Design the plate from which a drone's camera turret and electronics hang. Datum: x from the centreline, s aft of the nose face.

It lies between cross walls at s 248.1 and 400 and side walls at x ±150.5. The side walls are 3 mm thick, with slots 20.2 × 3.2 mm at s 280 and 335. Behind s 380 the drone's upper skin comes down into the outer corners; at s 400 it leaves the plate room only to about x ±125.

Hung below it:
- turret: four mounts at x ±40, s 270 and 350, with nut barrels of 5.3 mm. Its 36 mm motor rises through the plate at x 0, s 310 and sways a few millimetres; its cables come up beside it from x −60
- avionics tray: four rubber balls with 6 mm necks, at x −123 and −75, s 267 and 353
- circuit board: M3 screws at x 71 and 127, s 267 and 357; leads rise at x 56 to 86, s 282 to 285
- backup cell: a 10 mm strap at x 114, round s 366 to 386

Launch loads the turret with 40 N fore and aft. Keep it light. 150 a year.

Nearly everything here is a hole in the right place, so I laser-cut the deck from 3 mm plywood and varnish it. Two pairs of 20 mm tabs pass through the side walls and carry the load there; the ends butt against the cross walls.

The turret's nuts get 5.5 mm holes, the rubber necks 6 mm and the board's screws 3.3 mm. A 50 mm hole leaves the pan motor 7 mm all round to sway. A 56 × 18 mm slot runs into it for the turret's cables, and a 42 × 18 mm opening takes the board's leads. Two slots hold the strap just outside the cell's ends.

Where nothing is fixed I open windows: 44 × 56 mm over the avionics, 44 × 44 mm over the board and two of 92 × 20 mm at the rear. They remove about 8,000 mm², or some 16 g. Behind s 380 the sides taper to x ±111.5.

CAD program (FreeCAD, mm):

```python
"""Deck, from above: x runs to the right and y forward from the nose face, so a station s lies at y = -s. z = 0 is the middle of the plywood."""

import FreeCAD as App
import Part
from FreeCAD import Vector

RIGHT, LEFT = 1, -1
HANDS = (RIGHT, LEFT)
JOINER_S = 234
SLEEVE_D = 22
PLY = 3
SLOT_PLAY = 0.2
BAY_X = 152
BAY_HALF = BAY_X - PLY / 2
CHUTE_BAY = (110, 403, 486)  # the parachute's bay, behind the deck: half width, first and last station
CHUTE_WALL_X = CHUTE_BAY[0] + PLY / 2
MAIN_S = JOINER_S + (SLEEVE_D + PLY) / 2 + 0.1
REAR_S = CHUTE_BAY[1] - PLY / 2
DECK_TABS = (280, 335)
DECK_CORNER_S = 380
TAB = 20
BACKUP_S = (366, 386)
BACKUP_STRAP_X = 114
BACKUP_STRAP = (10, 1.5)
BOARD_X = 99
BOARD_S = 312
BOARD_HOLES = (56, 90)
AVIONICS_X = -99
AVIONICS_MOUNTS = (48, 86)
BALL_NECK = 6
TEE_NUT_BARREL = (5.3, 2.8)
TURRET_S = 310
PAYLOAD_SQUARE = 80
JOINT_D = 36


def plan(points):
    corners = [Vector(x, -s, -PLY / 2) for x, s in points]
    return Part.Face(Part.makePolygon(corners + corners[:1])).extrude(Vector(0, 0, PLY))


def block(x, y, width, length):
    return Part.makeBox(width, length, PLY, Vector(x - width / 2, y - length / 2, -PLY / 2))


def rounded_box(x, y, width, length, radius):
    box = block(x, y, width, length)
    return box.makeFillet(radius, [e for e in box.Edges if abs(e.CenterOfMass.z) < 0.01])


def disc(x, y, d):
    return Part.makeCylinder(d / 2, PLY, Vector(x, y, -PLY / 2))


def slot(x, y, width, length):
    return block(x, y, width + SLOT_PLAY, length + SLOT_PLAY)


def plate(outline, tabs, holes):
    return outline.multiFuse(tabs).removeSplitter().cut(holes).removeSplitter()


def grid(x, station, width, length):
    return [(x + i * width / 2, station + j * length / 2) for j in (-1, 1) for i in (1, -1)]


TURRET_MOUNTS = grid(0, TURRET_S, PAYLOAD_SQUARE, PAYLOAD_SQUARE)
TRAY_MOUNTS = grid(AVIONICS_X, TURRET_S, *AVIONICS_MOUNTS)
BOARD_MOUNTS = grid(BOARD_X, BOARD_S, *BOARD_HOLES)

right = [(BAY_HALF, MAIN_S + PLY / 2), (BAY_HALF, DECK_CORNER_S), (CHUTE_WALL_X, REAR_S - PLY / 2)]
mounts = [disc(x, -s, d) for places, d in ((TURRET_MOUNTS, TEE_NUT_BARREL[0] + 0.2), (TRAY_MOUNTS, BALL_NECK), (BOARD_MOUNTS, 3.3)) for x, s in places]
ways = [disc(0, -TURRET_S, JOINT_D + 14), rounded_box(-38, -TURRET_S - 2, 56, 18, 6), rounded_box(71, -282, 42, 18, 4)]
windows = [rounded_box(AVIONICS_X, -TURRET_S, 44, 56, 8), rounded_box(BOARD_X + 5, -BOARD_S - 12, 44, 44, 8), *(rounded_box(hand * 56, -DECK_CORNER_S, 92, 20, 8) for hand in HANDS)]
strap = [slot(BACKUP_STRAP_X, -s - way * 1.3, BACKUP_STRAP[0] + 0.4, 2.4) for s, way in zip(BACKUP_S, (-1, 1))]

result = plate(plan([*right, *((-x, s) for x, s in right[::-1])]), [block(0, -s, 2 * BAY_HALF + 2 * PLY, TAB) for s in DECK_TABS], [*mounts, *ways, *windows, *strap])
Part.show(result)
```
